- Spring socket for one blade of a plug-in surge cartridge.
- Datum: y 0 in the blade's middle plane, z 0 on the plastic deck that the socket stands on.
- Blade: tinned brass, 7 wide and 1 thick, coming down to z 4.3. It may arrive slightly off centre.
- Fixed conductor bar: a flat face at y 7.5, bare for joining between z 11.3 and 16.9.
- A plastic fork at y 3.6 holds the socket down from z 11.3; the bay's floor lies above z 13 and ends at y 6.4, in a wall that rises 1.1 from the bar's face.
- One blade should need 8 to 30 N to pull out, over years of standing plugged in.
- Carries a 40 kA 8/20 µs surge, about 20,000 A²s, and no steady current.
- 400,000 a year.

The contact must hold its force for years, which brass would lose sooner, so it is phosphor bronze strip, 7 × 0.8 mm, formed in a progressive die and tinned.

One strip makes everything. It starts in a lip flared at 35° that catches an off-centre blade, runs down one leg, across the base and up the other leg. From there it loops over and ends in a flat tail against the bar, to be resistance welded. The loop's top lies at z 11.2, just under the fork. Inner bends are 1.6 mm, two thicknesses, so the bronze does not crack.

The legs lean in at 14° and touch the blade near z 8.8. They are formed 2.5° further closed than they stand on the blade, for about 36 N each. Bending at the base is 36 × 8.4 / (7 × 0.8² / 6) = 405 MPa, which needs spring-temper strip. At a friction of 0.17 to 0.3 one blade holds with 12 to 22 N. The 5.6 mm² tail warms by about 25 K in a full surge.

The part in OpenSCAD (millimetres):

```openscad
// Socket contact.

$fn = 96;

RIB = 1.2;
RAIL_Z = 5.5;
DECK_Z = RAIL_Z + RIB;
BAR_T = 2;
BAR_W = 7;
BAR_Y = 26.5;
BRIDGE_Z = [18, 23.6];
BLADE_Y = 18;
BLADE_T = 1;
SOCKET_T = 0.8;
SOCKET_R = 1.6;
SOCKET_H = 8.8;
SOCKET_LEAN = 14;
SOCKET_FLARE = 35;
SOCKET_LIP = 3.4;

// Middle line [y, z] of the lyre contact, as its blade spreads it: from the flared lip round the loop to the weld tail on the bar.
function socket_path() =
    let (
        lean = SOCKET_LEAN,
        flare = SOCKET_FLARE,
        r = SOCKET_R + SOCKET_T / 2,
        reach = r / cos((flare + lean) / 2),
        y = (BLADE_T + SOCKET_T) / 2 + r - reach * cos((flare - lean) / 2),
        z = SOCKET_H + reach * sin((flare - lean) / 2),
        low = SOCKET_T / 2,
        high = SOCKET_H + r,
        tail = BAR_Y - BLADE_Y - (BAR_T + SOCKET_T) / 2,
        base = y + (z - low) * tan(lean)
    )
    [
        [-y - SOCKET_LIP * sin(flare), z + SOCKET_LIP * cos(flare)],
        [-y, z],
        [-base, low],
        [base, low],
        [base - (high - low) * tan(lean), high],
        [tail, high],
        [tail, BRIDGE_Z[1] - DECK_Z]
    ];

function unit(v) = v / norm(v);
function left(v) = [-v[1], v[0]];

// Arc of middle radius r round corner b, shifted by d to the left of the path.
function bend(a, b, c, r, d) =
    let (
        u = unit(b - a),
        v = unit(c - b),
        turn = atan2(cross(u, v), u * v),
        s = sign(turn),
        centre = b - u * r * tan(abs(turn) / 2) + left(u) * s * r,
        start = atan2(u[1], u[0]),
        steps = ceil($fn * abs(turn) / 360)
    )
    [
        for (i = [0 : steps])
            let (angle = start + turn * i / steps)
            centre - (s * r - d) * [-sin(angle), cos(angle)]
    ];

// Path with rounded corners, shifted by d to its left.
function side(path, r, d) =
    let (n = len(path))
    [
        path[0] + d * left(unit(path[1] - path[0])),
        for (i = [1 : n - 2])
            each bend(path[i - 1], path[i], path[i + 1], r, d),
        path[n - 1] + d * left(unit(path[n - 1] - path[n - 2]))
    ];

function reversed(points) = [for (i = [len(points) - 1 : -1 : 0]) points[i]];

module strip(path, width, t, r) {
    rotate([90, 0, 90])
        linear_extrude(height = width, center = true)
            polygon(concat(
                side(path, r + t / 2, t / 2),
                reversed(side(path, r + t / 2, -t / 2))
            ));
}

strip(socket_path(), width = BAR_W, t = SOCKET_T, r = SOCKET_R);
```
